Please design the left side guard of a lathe's lower saddle; 40 a year. It keeps chips and coolant out of the cross slide's ways. Zero is the spindle line: u up the slope, w square off it, x along the spindles.

- Saddle: milled side at x = 200, solid from u −745 to −315 and up to w −265.
- Apron: starts at x = 200, outer faces through u/w −954/−400, −954/−178 and −718/−178.
- Way cover over the cross ways: edge at x = 204, top at w −153, from u −420 to −190.
- Turret hood: its 2 mm side plate, foot at w −172 with its outer face at x = 200, leans 1.5° toward +x from there up. It runs in the 4 mm between guard and way cover, over a 210 mm stroke.
- Long way cover, beside the guard's foot: top from −873/−456 to −280/−361.
- Fixed guide that the saddle travels past: front face at u −296, top at w −335.

The saddle's side and the apron's edge both lie at x = 200, so the guard is a flat plate, laser-cut from 2 mm stainless 304. It sits on a 2 mm packing strip on the saddle's side, with its inner face at x = 198.

Along the apron its top edge is level with the apron, at w −178, and the hood's plate passes 6 mm above. From u −440 the edge climbs to w −147. There it stands 6 mm above the way cover and laps the foot of the hood's plate by 25 mm, so chips from the side find no straight way into the slot.

Straight on the saddle, the guard would leave the hood's plate no clearance: the outer face of the plate's foot also lies at x = 200, and would scrape along the raised part. On the packing strip the guard clears the foot by 2 mm. The strip is of the same sheet, 30 mm wide and 430 mm long, from u −745 to −315, with the guard's three holes. The apron's designer is asked to lengthen the apron by 2 mm, to start at x = 198. The price is a wider slot between guard and way cover, 6 mm instead of 4, so more fine chips can fall in from above.

The foot follows the long way cover, 3 mm above it. It stops at u −300, which leaves 4 mm to the fixed guide, then steps up and passes over the guide with at least 13 mm to spare.

Three 5.5 mm holes at w −290 take M5 x 12 screws through the packing strip into the solid part of the saddle. Corners have a 4 mm radius.

The part in build123d (millimetres):

```python
"""Saddle cheek."""

from build123d import *

SHEET = 2
PLATE = 3
X2_WAY_U = (-745, -192)
LOWER_COVER = [(-890, -480), (-873, -456), (-280, -361)]
X2_COVER = [(X2_WAY_U[1], -268), (X2_WAY_U[1], -155), (-420, -155)]
CHEEK_X, PACKING = 196, 2  # a packing strip between cheek and saddle keeps the cheek clear of the hood's plate
LOWER_APRON = [(-954, -400), (-954, -178), (-718, -178)]
ORIGIN = Location()
PX = (1, 0, 0)
NX = (-1, 0, 0)
PY = (0, 1, 0)
PZ = (0, 0, 1)
CUT = Mode.SUBTRACT


def frame(origin, z, x=None):
    return Plane(origin, x_dir=x or (PY if abs(z[0]) > 0.99 else Vector(PX) - Vector(z) * z[0]), z_dir=z).location


PITCH = {4: 0.7, 5: 0.8, 6: 1, 8: 1.25, 10: 1.5, 12: 1.75, 16: 2}
CLEARANCE = {4: 4.5, 5: 5.5, 6: 6.6, 8: 9, 10: 11, 12: 13.5, 16: 17.5}
LONG_PATTERN, WIDE_CLEARANCE = 800, {5: 6.8, 6: 7.8, 10: 12.5, 12: 14.5}  # holes far apart in a panel take up the scatter of the frame behind it
COUNTERBORE = {4: 8, 5: 10, 6: 11, 8: 15, 10: 18, 12: 20, 16: 26}


class Screws:
    """A pattern of screws: each place is under a head, with z out of the work; grip is what they pass before their thread."""
    def __init__(self, d, length, grip, places, sunk=0, head="Cap"):
        self.d, self.length, self.grip, self.places, self.sunk, self.head = d, length, grip, places, sunk, head

    def at(self, *frames):
        return Screws(self.d, self.length, self.grip, [f * p for f in frames for p in self.places], self.sunk, self.head)

    @property
    def clearance(self):
        long = self.grip <= 2 * PLATE and max((place.position - self.places[0].position).length for place in self.places) > LONG_PATTERN
        return (WIDE_CLEARANCE if long else CLEARANCE)[self.d]

    @property
    def name(self):
        return f"{self.head} screw M{self.d}x{self.length}"


def grid(xs, ys, zs, way=PZ):
    return [frame((x, y, z), way) for x in xs for y in ys for z in zs]


def panel_screws(places, d=5, length=10, grip=SHEET):
    return Screws(d, length, grip, places, head="Button")


LOWER_APRON_SCREWS = panel_screws(grid([CHEEK_X], (-680, -540, -360), [-290], NX), length=12, grip=SHEET + PACKING)


def section_plane(axis, span):
    """The plane at the start of a span. Its coordinates are (y, z) across X, (x, z) across Y and (x, y) across Z."""
    return {"X": Plane.YZ.offset(min(span)), "Y": Plane.XZ.offset(-max(span)), "Z": Plane.XY.offset(min(span))}[axis]


def pull(sketch, axis, span, mode=Mode.ADD, at=ORIGIN):
    """Extrudes a sketch over a span of an axis."""
    plane = Plane(at * section_plane(axis, span).location)
    extrude(plane * sketch, abs(span[1] - span[0]), dir=plane.z_dir, mode=mode)


def outline(corners, radius=0):
    """A polygon with rounded corners; a corner's third value is its own radius."""
    with BuildSketch() as section:
        Polygon(*[c[:2] for c in corners], align=None)
        radii = [c[2] if len(c) > 2 else radius for c in corners]
        for r in sorted(set(radii) - {0}):
            fillet([section.vertices().sort_by_distance((*c[:2], 0))[0] for c, own in zip(corners, radii) if own == r], r)
    return section.sketch


def prism(corners, axis, span, mode=Mode.ADD, radius=0, at=ORIGIN):
    pull(outline(corners, radius), axis, span, mode, at)


def turned(profile, mode=Mode.ADD, at=ORIGIN):
    """Revolves (diameter, z) corners about z."""
    with BuildPart(mode=Mode.PRIVATE) as body:
        revolve(Plane.XZ * outline([(d / 2, *rest) for d, *rest in profile]), Axis.Z)
    add([place * body.part for place in (at if isinstance(at, (list, tuple)) else [at])], mode=mode)


def stepped(start, *steps, mode=Mode.ADD, at=ORIGIN):
    """A shaft or bore from z = start, in steps of (diameter, z at its end)."""
    profile = [(0, start)]
    for d, z in steps:
        profile += [(d, profile[-1][1]), (d, z)]
    turned([*profile, (0, profile[-1][1])], mode, at)


def inset(line, by):
    """The parallel of an open line, to its right."""
    normals = [Vector(b[1] - a[1], a[0] - b[0]).normalized() for a, b in zip(line, line[1:])]
    shifts = [(m + n) * (by / (1 + m.dot(n))) for m, n in zip([normals[0], *normals], [*normals, normals[-1]])]
    return [(p[0] + s.X, p[1] + s.Y) for p, s in zip(line, shifts)]


def drill(*patterns, mode=CUT):
    """Clearance holes, counterbored where the heads are sunk."""
    for s in patterns:
        stepped(-s.grip, (s.clearance, 0), *([(COUNTERBORE[s.d], s.sunk)] if s.sunk else []), mode=mode, at=s.places)


def tap(*patterns, mode=CUT):
    """Tapped holes: the thread runs two pitches past the screw, and the drill two more."""
    for s in patterns:
        core, end = s.d - PITCH[s.d], -s.length - 2 * PITCH[s.d]
        floor = end - 2 * PITCH[s.d]
        turned([(0, 1 - s.grip), (s.d, 1 - s.grip), (s.d, end), (core, end), (core, floor), (0, floor - 0.3 * core)], mode, s.places)


def flat(corners, axis, span, *drilled, radius=0, tapped=()):
    with BuildPart() as piece:
        prism(corners, axis, span, radius=radius)
        drill(*drilled)
        tap(*tapped)
    return piece.part


def under_lower_cover(u, by=SHEET):
    (u0, w0), (u1, w1) = inset(LOWER_COVER[1:], by)
    return u, w0 + (u - u0) * (w1 - w0) / (u1 - u0)


def cheek_outline(*ear):
    return [*LOWER_APRON[:2], *ear, *[under_lower_cover(u, -3) for u in (-300, LOWER_COVER[1][0])]]


(front, foot), (back, top) = X2_COVER[::2]
side = [(back - 20, LOWER_APRON[1][1]), (back, top + 8), (front, top + 8), (front, foot - 12), (-300, -322)]  # beside the X2 ways

result = flat(cheek_outline(*side), "X", (CHEEK_X, CHEEK_X + SHEET), LOWER_APRON_SCREWS, radius=4)
```
